At the front of a rubber-tracked crawler, a free wheel turns the track round and guides it. We need 400 a year.

From the wheel's centre: the track has two rows of steel-cored lugs, their tips at 156 mm radius and 20 to 45 mm to each side. The gap between the rows narrows from 40 mm at the tips to 36 mm at the belt, whose face is at 180 mm radius. Two flanged bushes, 38 mm outside and 30 mm long, seat their 46 mm flanges at 42 mm to each side. Outside them go face seals in 66 mm housings; the fixed halves start at 54 mm. The wheel passes through a 92 mm slot in the deck, and a fork closes behind it at 180 mm radius.

Track pull loads it with up to 53.3 kN, and kerbs push it sideways with 14 kN. Expect grit.

The wheel has to carry the lugs on their tips and steer them from between. Two treads of 156 mm radius reach 42 mm to each side, under 22 of the lugs' 25 mm, and clear the deck's slot by 4 mm. The rim between them rises to 172 mm. It is 34 mm wide at its foot and 28 mm at its top, so it has 3 mm of play at the lugs' tips and stays 8 mm off belt and fork.

A pattern and sand suit 400 a year, where a die would not. The 42CrMo4 casting gets an induction-hardened tread against grit. Its web is 14 mm thick, with generous fillets and four slots to save mass; 3 degrees of taper lets them leave the sand, and about 41 mm of web remains between them.

The hub is 84 mm across, which leaves 9 mm round the seal housings. Its 38 mm bore runs straight through, so both bush seats can be ground in line.

CAD program (OpenSCAD, mm):

```openscad
// Idler.

$fn = 96;

LUG_R = 156;
HUB_HALF = 52;
BUSH_SEAT = 42;
BUSH_D = 38;
SEAL_D = 66;
SEAL_RAMP = 8.5;
SEAL_SLOPE = 15;
IDLER_RIM_R = 172;
IDLER_RIM_HALF = 14;
IDLER_HALF = 42;
IDLER_FELLOE_R = 144;
IDLER_HUB_R = 42;
IDLER_WEB = 14;
IDLER_SLOT_R = 100;
IDLER_SLOT_W = 52;
IDLER_SLOT_ARC = 34;
IDLER_SLOT_DRAFT = 3;
WHEEL_FN = 180;

function unit(v) = v / norm(v);

// The points of an arc about a centre, the short way round from one point to another.
function arc(centre, from, to) =
    let (
        r = norm(from - centre),
        a = atan2(from[1] - centre[1], from[0] - centre[0]),
        b = atan2(to[1] - centre[1], to[0] - centre[0]),
        turn = b - a > 180 ? b - a - 360 : b - a < -180 ? b - a + 360 : b - a,
        steps = max(2, ceil(abs(turn) / 360 * $fn))
    )
    [for (i = [0:steps]) centre + r * [cos(a + turn * i / steps), sin(a + turn * i / steps)]];

// The points that replace a corner p, between its neighbours a and b.
function edge(p, a, b, kind, size) =
    let (
        u = unit(a - p),
        v = unit(b - p),
        half = acos(u * v) / 2,
        setback = kind == "c" ? size : size / tan(half)
    )
    kind == "c"
        ? [p + setback * u, p + setback * v]
        : arc(p + unit(u + v) * size / sin(half), p + setback * u, p + setback * v);

// Half a section, to revolve about Z. A corner is [r, z], [r, z, "c", chamfer] or [r, z, "r", radius].
module section(corners) {
    n = len(corners);
    points = [for (c = corners) [c[0], c[1]]];
    polygon([
        for (i = [0:n - 1])
            each len(corners[i]) == 2
                ? [points[i]]
                : edge(points[i], points[(i + n - 1) % n], points[(i + 1) % n], corners[i][2], corners[i][3])
    ]);
}

// The same corners beyond z = 0, in the order that carries the outline on.
function mirrored(corners) = [
    for (i = [len(corners) - 1:-1:0])
        [for (j = [0:len(corners[i]) - 1]) j == 1 ? -corners[i][j] : corners[i][j]]
];

// The radius of a face seal's housing so far above its floor.
function seal_ramp(height) = SEAL_D / 2 - (SEAL_RAMP - height) * tan(SEAL_SLOPE);

// A short land that grips the load ring while it is fitted, then the ramp that springs it.
function seal_housing(mouth, seat) = [
    [SEAL_D / 2, mouth, "c", 0.5],
    [SEAL_D / 2, seat + SEAL_RAMP],
    [seal_ramp(0), seat, "c", 0.8]
];

HUB_BORE = concat(seal_housing(HUB_HALF, BUSH_SEAT), [[BUSH_D / 2, BUSH_SEAT, "c", 1]]);
IDLER_TREAD = [
    [IDLER_RIM_R, IDLER_RIM_HALF, "r", 3],
    [LUG_R, IDLER_RIM_HALF + 3, "r", 3.5],
    [LUG_R, IDLER_HALF, "r", 2]
];
IDLER_DISH = [
    [IDLER_FELLOE_R, IDLER_HALF],
    [IDLER_FELLOE_R - 4, IDLER_WEB / 2, "r", 10],
    [IDLER_HUB_R + 3, IDLER_WEB / 2, "r", 10],
    [IDLER_HUB_R, HUB_HALF]
];
IDLER_SIDE = concat(IDLER_TREAD, IDLER_DISH, HUB_BORE);
IDLER = concat(IDLER_SIDE, mirrored(IDLER_SIDE));

// Half the slot's cross-section, narrowest at mid-web and drafted both ways.
module slot_half() {
    waist = IDLER_SLOT_W / 2;
    mouth = waist + IDLER_WEB * tan(IDLER_SLOT_DRAFT);
    polygon([
        [0, -IDLER_WEB], [mouth, -IDLER_WEB], [waist, 0],
        [mouth, IDLER_WEB], [0, IDLER_WEB]
    ]);
}

// An arched slot with round ends, centred on +x.
module slot() {
    rotate([0, 0, -IDLER_SLOT_ARC / 2])
        rotate_extrude(angle = IDLER_SLOT_ARC, $fn = WHEEL_FN)
            translate([IDLER_SLOT_R, 0]) {
                slot_half();
                mirror([1, 0]) slot_half();
            }
    for (side = [-1, 1])
        rotate([0, 0, side * IDLER_SLOT_ARC / 2])
            translate([IDLER_SLOT_R, 0, 0])
                rotate_extrude() slot_half();
}

difference() {
    rotate_extrude($fn = WHEEL_FN) section(IDLER, $fn = 96);
    for (quarter = [0:3])
        rotate([0, 0, 90 * quarter]) slot();
}
```
